- Job: close the neck opening of a small toy robot, carry its turning head, and give three infrared parts a view forward.
- Datum: neck axis; heights above the floor, front is -y.
- Head: a 2.7 mm floor with a 13.2 mm hole turns on this part, resting at height 82.4. A retaining cap sits at 86.3, held by two 2.2 mm tapping screws at x = ±4.3.
- Leads: an 8 x 3.2 mm plug passes up the middle.
- Body opening: 22 mm to each side, 19.5 to the front, 13 to the rear. Its edge falls from 78.5 at the sides to about 64.7 in front.
- Body screws, 2.2 mm, running along y at the plane y = 0: (±25.5, 69.5) and (±23, 60.6).
- Two 3 mm emitters at x = ±10.5, height 67.6; receiver at x = 0, height 66.6. No direct light between them. All three stand on a 1.2 mm board, its front face at y = -12.2.
- Loads: 133 N down, 0.45 N m twist.
- 100,000 a year.

One ABS moulding does all three jobs, so the neck needs no joint of its own. The head turns on a 13 mm journal, 3.9 mm high, which leaves 1.2 mm over its floor for a friction ring. Below it a 15.5 mm post forms the shoulder: 133 N on 52 mm² is 2.6 MPa.

A 3.8 x 9.6 mm slot passes the plug. The screw holes stand beside it; the twist puts at least 450 / 8.6 = 52 N on each screw. The post is cored from below to a wall of about 1.5 mm, and the core stops under the screw holes.

The rim rests on the edge of the body. Two 1.6 mm lugs hang down at y = 0 to take the four screws. The windows are 3.3 mm across, in a slightly raised field, and a 1.2 mm rib on each side of the receiver blocks stray light. Windows and lug holes cross the vertical draw, so the mould needs side cores for them. The rim also overhangs the shoulder of each lug by 1.8 mm, and neither mould half reaches the 5.8 mm high gap between them; the cores of the lug holes must fill it too, and draw to the rear.

The part in build123d (millimetres):

```python
"""Collar."""

import math
from bisect import bisect
from functools import cache
from itertools import accumulate
from build123d import *

RIB = 1.2
DRAFT = 1
PIN_DRAFT = 0.6
PILOT_D = 1.75
CLEAR_D = 2.4
LUG_T, LUG_W = 1.6, 6.4  # a lug that a shell screw clamps
BOARD_T = 1.2
BODY_SCREW_X, BODY_SCREW_Z = 25.5, (35, 69.5)
CHEST_Z = (53.8, 59)
COLLAR_FRONT = [(23.5, 78.5, 21, 63.6, 2.2), (23.3, 79.3, 20.9, 64.9, 2.2), (21.3, 82, 17.3, 71, 2.2)]
COLLAR_BACK = [(23.5, 78.5, 14.5, 78.5, 3.5), (23.3, 79.3, 14.4, 79.3, 3.5), (21.3, 82, 13, 82, 3.5)]
COLLAR_LEDGE, DECK_Z = 1.5, 71.6
BOWL = [(DECK_Z, 15, 15, 9.4), (83, 20.3, 18, 11.4)]  # height, half width, depth to the front and to the back
EMITTER_X, EMITTER_AT, RECEIVER_AT, WINDOW_D = 10.5, (-12.4, 67.6), (-14.6, 66.6), 3.3
SENSORS = [(EMITTER_X, *EMITTER_AT), (-EMITTER_X, *EMITTER_AT), (0, *RECEIVER_AT)]
COLLAR_LUG_ROOT = COLLAR_FRONT[0][0] - COLLAR_LEDGE - 0.3
COLLAR_SCREW_X, COLLAR_SCREW_Z = 23, 60.6  # they fix the collar to the body front
SENSOR_FIELD_W, SENSOR_FIELD_H = 28, 0.3  # the raised field round the three windows
SENSOR_Y = -11
SCREEN_Y, SCREEN_Z = (-18.4, SENSOR_Y - BOARD_T - 0.3), (63.5, DECK_Z - 1)  # a rib on each side of the receiver keeps the emitters' light off it
NECK_D, NECK_TOP = 15.5, 82.4
JOURNAL_D, JOURNAL_TOP, NECK_SCREW_X, NECK_SLOT = 13, 86.3, 4.3, (3.8, 9.6)
X, Y, Z = Vector(1, 0, 0), Vector(0, 1, 0), Vector(0, 0, 1)
BOTH = (1, -1)
FAR = 200


def slope(degrees):
    return math.tan(math.radians(degrees))


def cut(*tools):
    add(tools, mode=Mode.SUBTRACT)


def front(y):
    """The plane at y as seen from the front: x to the right, z up."""
    return Plane.XZ.offset(-y)


def beside(x):
    """The plane at x as seen from the robot's left: y to the right, z up."""
    return Plane.YZ.offset(x)


def level(z):
    return Plane.XY.offset(z)


def peg(at, way, d, length, draft=PIN_DRAFT):
    """A boss or hole, d across at its start, that narrows along way; a negative draft widens it."""
    plane = Plane(at, z_dir=way)
    return Solid.make_cone(d / 2, d / 2 - length * slope(draft), length, plane) if draft else Solid.make_cylinder(d / 2, length, plane)


def prism(plane, outline, height, draft=DRAFT):
    """The outline, raised from the plane with draft; a negative height goes behind the plane."""
    face = outline.faces()[0]
    face = face if face.normal_at().Z > 0 else -face
    solid = Solid.extrude_taper(face, (0, 0, abs(height)), draft) if draft else Solid.extrude(face, (0, 0, abs(height)))
    return plane * (solid if height > 0 else solid.mirror(Plane.XY))


def bar(xs, ys, zs):
    return Solid.make_box(*(abs(b - a) for a, b in (xs, ys, zs)), Plane((min(xs), min(ys), min(zs))))


def span(middle, size):
    return middle - size / 2, middle + size / 2


def slab(x=(-FAR, FAR), y=(-FAR, FAR), z=(-FAR, FAR)):
    return bar(x, y, z)


def polygon(points):
    return Face(Wire.make_polygon([Vector(*p) for p in points]))


def oblong(us, vs, r=0):
    face = polygon([(min(us), min(vs)), (max(us), min(vs)), (max(us), max(vs)), (min(us), max(vs))])
    return face.fillet_2d(r, face.vertices()) if r else face


def turned(profile):
    """The solid of a profile (radius, z) about the z axis."""
    return Solid.revolve(Plane.XZ * polygon(profile), 360, Axis.Z)


def pilot(tip, way, depth):
    """The pilot hole of a tapping screw, with its lead-in."""
    return Plane(tip, z_dir=way) * turned([(0, -0.2), (PILOT_D / 2 + 0.5, -0.2), (PILOT_D / 2, 0.3), (PILOT_D / 2 - depth * slope(PIN_DRAFT), depth), (0, depth)])


def lug(plane, outline, hole, way, t=LUG_T, d=CLEAR_D):
    """A lug of this outline, about the plane, with its screw hole; it thins along way, the direction of draw."""
    centre, reach = plane.from_local_coords(hole), 12
    wedge = prism(Plane(centre - way * reach, x_dir=plane.z_dir, z_dir=way), oblong(span(0, t + 2 * reach * slope(PIN_DRAFT)), (-20, 20)), 2 * reach, PIN_DRAFT)
    return (prism(plane.offset(-t), outline, 2 * t, 0) & wedge) - peg(centre - plane.z_dir * (t / 2 + 0.1), plane.z_dir, d, t + 0.2, -PIN_DRAFT if t > LUG_T else 0)


def within(form, *tools):
    """The tools, trimmed to the form."""
    return [s for tool in tools for s in (tool & form).solids()]


PAST = 1.6  # a form runs this far past its seam


def half_ring(w, z, depth, tip, n, lean, steps=16):
    """Half a superellipse from the seam at (w, 0, z) over (0, -depth, tip); its ends lean in by lean, the draft."""
    reach = Vector(0, -depth, tip - z)
    turns = [k * math.pi / 400 for k in range(401)]
    rise = [math.sin(t) ** (2 / n) if 0 < k < 400 else 0 for k, t in enumerate(turns)]
    fine = [Vector((w - lean * depth * r) * math.copysign(abs(math.cos(t)) ** (2 / n), math.cos(t)), 0, z) + reach * r for t, r in zip(turns, rise)]
    run = [0, *accumulate((b - a).length for a, b in zip(fine, fine[1:]))]
    spots = [(bisect(run, s := run[-1] * k / steps) - 1, s) for k in range(1, steps)]
    points = [fine[0], *(fine[i] + (fine[i + 1] - fine[i]) * ((s - run[i]) / (run[i + 1] - run[i])) for i, s in spots), fine[-1]]
    back = [reach / -depth + X * lean * s for s in BOTH]
    points = [fine[0] + back[0] * PAST, *points, fine[-1] + back[1] * PAST]
    over = min(round(PAST / 4 + (w < 10), 1), 1.4)
    curve = Edge.make_spline(points, parameters=[-over, *range(steps + 1), steps + over])
    return Wire([curve, Edge.make_line(points[-1], points[0])])


def plan(w, ahead, behind, z):
    """The collar's outline from above: round in front, nearly square behind."""
    halves = [half_ring(w, z, depth, z, rows[0][4], slope(1.5)) for depth, rows in ((ahead, COLLAR_FRONT), (behind, COLLAR_BACK))]
    curves = [h.edges().sort_by(SortBy.LENGTH)[-1] for h in halves]
    curves = [c.trim(Vector(w, 0, z), Vector(-w, 0, z)) for c in curves]
    return Wire([curves[0], curves[1].mirror(Plane.XZ)])


@cache
def collar_opening():
    w, ahead, behind = (size - COLLAR_LEDGE for size in (COLLAR_FRONT[0][0], COLLAR_FRONT[0][2], COLLAR_BACK[0][2]))
    return Solid.extrude(Face(plan(w, ahead, behind, CHEST_Z[1] + 2)), Z * 80)


def collar_screws():
    """On the back of the collar's lugs, which thin downward."""
    return [(s * COLLAR_SCREW_X, LUG_T / 2 - (BODY_SCREW_Z[1] - COLLAR_SCREW_Z) * slope(PIN_DRAFT), COLLAR_SCREW_Z) for s in BOTH]


def bowl(grow=0):
    return Solid.make_loft([plan(w + grow, ahead + grow, behind + grow, z - grow * (z == DECK_Z)) for z, w, ahead, behind in BOWL], ruled=True)


@cache
def collar_rim():
    halves = [Solid.make_loft([half_ring(*row, slope(1.5)) for row in rows], ruled=True) & slab(y=(-FAR, 0)) for rows in (COLLAR_FRONT, COLLAR_BACK)]
    return halves[0] + halves[1].mirror(Plane.XZ)


def sensor_field():
    rows = [(w, z, depth + SENSOR_FIELD_H, z + (tip - z) * (depth + SENSOR_FIELD_H) / depth, n) for w, z, depth, tip, n in COLLAR_FRONT]
    return Solid.make_loft([half_ring(*row, slope(1.5)) for row in rows], ruled=True) & prism(level(60), oblong(span(0, SENSOR_FIELD_W), (-30, -5)), 30)


def sensor_room(grow=0):
    return Solid.make_loft([plan(20.6 + grow, 19.2 + grow, 5, 62), plan(20.3 + grow, 16.2 + grow, 5, DECK_Z - 1.41 + grow)], ruled=True)


(_, top, depth, tip, _), lug_z = COLLAR_FRONT[-1], BODY_SCREW_Z[1]
under_rim = prism(beside(-30), polygon([(-depth, tip - 1), (0, top - 1), (20, top - 1), (20, 50), (-depth, 50)]), 60, 0)
inner, half, foot = COLLAR_LUG_ROOT, LUG_W / 2, COLLAR_SCREW_Z - 3
hanger = [(NECK_D / 2 - 0.7, DECK_Z), (NECK_D / 2 - 0.7, lug_z - half), (COLLAR_SCREW_X - half - 0.1, lug_z - half), (COLLAR_SCREW_X - half, foot), (COLLAR_SCREW_X + half, foot),
          (BODY_SCREW_X + half - 0.1, lug_z - half), (BODY_SCREW_X + half, lug_z + half), (inner, lug_z + half), (inner, 79), (19.5, 79), (15.8, DECK_Z)]
with BuildPart() as collar:
    add(collar_rim())
    add(sensor_field())
    add(bowl(1.4) & under_rim & collar_opening())
    cut(sensor_room())
    add(within(sensor_room(1), *(prism(level(SCREEN_Z[1]), oblong(span(s * EMITTER_X / 2, RIB), SCREEN_Y), SCREEN_Z[0] - SCREEN_Z[1], PIN_DRAFT) for s in BOTH)))
    add([lug(front(0), polygon([(s * x, z) for x, z in hanger]), (s * BODY_SCREW_X, lug_z), -Z) for s in BOTH])
    cut(bowl(), *(peg((x, LUG_T, z), -Y, CLEAR_D, 2 * LUG_T, 0) for x, _, z in collar_screws()))
    # neck post and the journal that the head turns on
    add(peg((0, 0, NECK_TOP), -Z, NECK_D, NECK_TOP - DECK_Z + 0.5, -PIN_DRAFT))
    add(turned([(0, NECK_TOP), (JOURNAL_D / 2, NECK_TOP), (JOURNAL_D / 2 - 0.04, JOURNAL_TOP - 0.4), (JOURNAL_D / 2 - 0.4, JOURNAL_TOP), (0, JOURNAL_TOP)]))
    add(peg((0, 0, DECK_Z - 0.5), -Z, NECK_D + 0.6, DECK_Z - 0.5 - lug_z + half))
    cut(peg((0, 0, lug_z - half), Z, NECK_D - 2.7, JOURNAL_TOP - 7.2 - lug_z + half))
    cut(prism(level(JOURNAL_TOP + 1), oblong(span(0, NECK_SLOT[0]), span(0, NECK_SLOT[1]), 1.5), -12, PIN_DRAFT))
    cut(*(pilot((s * NECK_SCREW_X, 0, JOURNAL_TOP), -Z, 6) for s in BOTH))
    cut(*(peg(at, -Y, WINDOW_D, 10, 0) for at in SENSORS))

result = collar.part
```
